Dust and dropped screws must be kept off the top of a linear axis by a fixed cover, held only at its ends. Heights are from the axis's base, x and y from its middle.

It rests at height 59 on two end walls, from x 220 to 233 at each end. The walls are up to 84 mm wide, with M4 threads at x ±226.5, y ±36.5, their mouths countersunk to 6 mm across for the tips of the screws' cones. At one end a step rises at x 233.5.

A saddle runs underneath along the whole length. Its deck is at height 57 out to y ±38. Beyond that it has a trough down to 44.5, and from y ±45 it rises again outside the cover. A flat load plate travels above, with its underside at 66. A fitter may lean on the middle with 100 N, and the cover must not touch the saddle. We need 400 a year.

The section is the same from end to end, so it is a 6063-T6 extrusion, sawn to 466 mm, drilled and anodised.

There are 2 mm below the cover and 7 above its seat, and the shape uses both limits. The wall is 2 mm. A raised crown tops out at 64.5, which leaves 1.5 under the load plate. Skirts 1.5 mm thick turn down into the saddle's troughs to height 46, again 1.5 clear, and block the straight way in down to that height. Below it the sides stay open for the saddle, 18 mm down to the rail's top at 28, so dust blown in from the side can still reach the inside.

Crown and skirts also give stiffness, about 3,900 mm⁴. With 100 N in the middle of 453 mm the cover sags 100 × 453³ / (48 × 70,000 × 3,900) = 0.7 mm. A flat 88 × 2 strip would sag 47 and rub.

Four countersunk M4 holes keep the screw heads out of the load's way.

The part in CadQuery (millimetres):

```python
"""Cover."""

import math
import cadquery as cq

RAIL_L = 440
PAD_HOLES = 46  # only gives the four corners their signs; its size doesn't matter here
WALL_T = 13
WALL_TOP = 59
COVER_W, COVER_T, COVER_SKIRT_T, COVER_SKIRT_Z = 88, 2, 1.5, 46
CROWN_W, CROWN_FOOT_W, CROWN_RISE, COVER_EDGE_R = 40, 56, 3.5, 0.5
CROWN_LINES, CROWN_LINE_W, CROWN_LINE_DEPTH = (14.5, 6), 1.2, 0.25  # fine grooves along the crown, on both sides
COVER_SCREW_Y = 36.5
CLEARANCE = {2: 2.4, 2.5: 2.9, 3: 3.4, 4: 4.5, 6: 6.6}
SUNK_HEAD = {2.5: (5.6, 1.5), 4: (8.96, 2.5)}  # ISO 10642: head, key
RAIL_END = RAIL_L / 2
COVER_L = RAIL_L + 2 * WALL_T
PAD_SCREWS = [(a * PAD_HOLES / 2, b * PAD_HOLES / 2) for a, b in ((-1, -1), (1, -1), (1, 1), (-1, 1))]
COVER_SCREWS = [(math.copysign(RAIL_END + WALL_T / 2, x), math.copysign(COVER_SCREW_Y, y)) for x, y in PAD_SCREWS]


def both_sides(half):
    """A whole outline from its right half."""
    return half + [(-a, b) for a, b in reversed(half)]


def cover_section():
    """(y, z) of the cover's profile: lined crown, slopes, shoulders and turned-down edges."""
    top, inside = WALL_TOP + COVER_T, COVER_W / 2 - COVER_SKIRT_T
    shift = COVER_T * math.tan(math.atan2(CROWN_RISE, (CROWN_FOOT_W - CROWN_W) / 2) / 2)  # keeps the slope's wall even
    lines = [(y + s * CROWN_LINE_W / 2, top + CROWN_RISE - (0 if s else CROWN_LINE_DEPTH)) for y in CROWN_LINES for s in (1, 0, -1)]
    return both_sides([
        (CROWN_W / 2 - shift, WALL_TOP + CROWN_RISE), (CROWN_FOOT_W / 2 - shift, WALL_TOP), (inside, WALL_TOP), (inside, COVER_SKIRT_Z),
        (COVER_W / 2, COVER_SKIRT_Z), (COVER_W / 2, top), (CROWN_FOOT_W / 2, top), (CROWN_W / 2, top + CROWN_RISE), *lines])


outline = cover_section()
section = cq.Sketch().polygon(outline + outline[:1]).vertices().fillet(COVER_EDGE_R).reset()

cover = (
    cq.Workplane("YZ")
    .placeSketch(section)
    .extrude(COVER_L / 2, both=True)
    .copyWorkplane(cq.Workplane("XY", origin=(0, 0, WALL_TOP + COVER_T)))
    .pushPoints(COVER_SCREWS)
    .cskHole(CLEARANCE[4], SUNK_HEAD[4][0], 90, depth=COVER_T)
)

result = cover
```
